Sensors and their cables stick up through the top of a measuring trolley's beam, near both ends. One cover design has to shield either end. Datum: the beam's end, at the middle of its top face.

- Beam: 50 mm wide, 70 mm high, with M4 threads in both sides 28 and 90 mm from the end, 8 mm below the top.
- One end: an 8 mm sensor 50 mm in and 17 mm off the middle, standing 15 mm up, with a nut 13 mm across flats on the beam.
- Other end: a 12 mm sensor 94 mm in, standing 12 mm up, with a nut 18 mm across flats on the beam.
- Both ends: cables loop up to 36 mm above the beam.
- Rain, thrown ballast, and boots and hands when the trolley is carried.
- Removable for service.
- In one side of the cover: a 4.2 x 9.5 mm tapping screw, 82 mm from the end and 25 mm above the beam's top.
- 40 a year.

Ballast would chip a painted cover, so this one is bare 304 stainless, 1.5 mm thick, laser cut, folded, tumbled and passivated.

It is a hood 107 mm long. That length puts its rear wall just behind the larger sensor's nut, and clears the nut by 1.1 mm however it is turned. In a hood of 105 mm a flat of the nut would clear the wall by 0.5 mm, but a corner would foul it by 0.9 mm. The roof stands 48 mm above the beam, leaving about 10 mm over the cable loops. Over the last 35 mm it slopes down to the beam's end, so that end has no upright face to catch a stone.

The side skirts reach 14 mm below the beam's top and lie flat on its sides. Each has two 4.5 mm holes for the screws, and four screws free the hood. The sides are deep and only 50 mm apart, so the press brake needs a gooseneck punch. Small gaps at the corners keep the folds from tearing. One side also has a 3.3 mm pilot hole for a tapping screw.

The part in FreeCAD (millimetres):

```python
"""End cover. x is measured from the beam's end, z from its top."""

import math
import FreeCAD as App
import Part
from FreeCAD import Vector

THIN = 1.5
BEAM_HALF = 690
BEAM_WIDE = 50
BEAM_HIGH = 70
BEAM_Z = 45
BEAM_TOP = BEAM_Z + BEAM_HIGH / 2
COVER_LONG, COVER_TOP, COVER_SLOPE, COVER_SKIRT, COVER_SCREWS_X, COVER_SCREW_Z = 107, 128, 35, 66, (600, 662), 72
COVER_STUD = (-82, 25)  # from the beam's end and top
X, Y, Z = Vector(1, 0, 0), Vector(0, 1, 0), Vector(0, 0, 1)
RIGHT = Vector(0, -1, 0)
SIDES = (-1, 1)
CLEAR = {3: 3.4, 4: 4.5, 5: 5.5, 6: 6.6, 8: 9, 10: 11, 12: 13.5, 16: 17}
TAPPING_PILOT = 3.3


def outline(*points):
    """A closed outline; a third number rounds that corner."""
    corners = [Vector(p[0], p[1], 0) for p in points]
    bends = []
    for i, (p, corner) in enumerate(zip(points, corners)):
        if len(p) > 2 and p[2]:
            r = p[2]
            a = (corners[i - 1] - corner).normalize()
            b = (corners[(i + 1) % len(corners)] - corner).normalize()
            angle = a.getAngle(b) / 2
            start = corner + a * (r / math.tan(angle))
            end = corner + b * (r / math.tan(angle))
            middle = corner + (a + b).normalize() * (r / math.sin(angle) - r)
            bends.append((start, middle, end))
        else:
            bends.append((corner,))
    edges = []
    for i, bend in enumerate(bends):
        edges.append(Part.LineSegment(bends[i - 1][-1], bend[0]).toShape())
        if len(bend) > 1:
            edges.append(Part.Arc(*bend).toShape())
    return Part.Face(Part.Wire(edges))


def folded(points, t):
    """The section of a sheet that lies left of a line that turns left, bent at its corners with inside radius t."""
    line = [Vector(x, y, 0) for x, y in points]
    ways = [(b - a).normalize() for a, b in zip(line, line[1:])]
    near, far = [], []
    for i, (p, a, b) in enumerate(zip(line, [ways[0], *ways], [*ways, ways[-1]])):
        q = p + Z.cross(a + b) * (t / (1 + a.dot(b)))
        radii = (2 * t, t) if 0 < i < len(line) - 1 else (0, 0)
        near.append((p.x, p.y, radii[0]))
        far.append((q.x, q.y, radii[1]))
    return outline(*near, *far[::-1])


def along_x(face, span):
    """Extrudes a face in (y, z)."""
    face.Placement = App.Placement(X * span[0], App.Rotation(Vector(1, 1, 1), 120))
    return face.extrude(X * (span[1] - span[0]))


def along_y(face, span):
    """Extrudes a face in (x, z)."""
    face.Placement = App.Placement(Y * span[0], App.Rotation(X, 90))
    return face.extrude(Y * (span[1] - span[0]))


half, top, skirt, relief = BEAM_WIDE / 2 + THIN, COVER_TOP - BEAM_TOP, COVER_SKIRT - BEAM_TOP, 2 * THIN
knee = COVER_SLOPE + THIN * 2 * math.tan(math.atan2(top - 2, COVER_SLOPE) / 2)

cover = along_x(folded([(half, skirt), (half, top), (-half, top), (-half, skirt)], THIN), (relief - COVER_LONG, -knee))
sheets = []
for s in SIDES:
    sheets.append(along_y(outline((-knee, skirt), (0, skirt), (0, 2), (-knee + 3, top - 2 * relief), (-knee, top - 2 * relief)), sorted((s * half, s * (half - THIN)))))
sheets.append(along_y(folded([(0, 2), (-COVER_SLOPE, top), (-COVER_LONG, top), (-COVER_LONG, 0.5)], THIN), (relief - half, half - relief)))
cover = cover.multiFuse(sheets).removeSplitter()

holes = [Part.makeCylinder(CLEAR[4] / 2, 2 * half, Vector(x - BEAM_HALF, -half, COVER_SCREW_Z - BEAM_TOP), Y) for x in COVER_SCREWS_X]
holes.append(Part.makeCylinder(TAPPING_PILOT / 2, THIN, Vector(COVER_STUD[0], half, COVER_STUD[1]), RIGHT))
for hole in holes:
    cover = cover.cut(hole)

result = cover
Part.show(result)
```
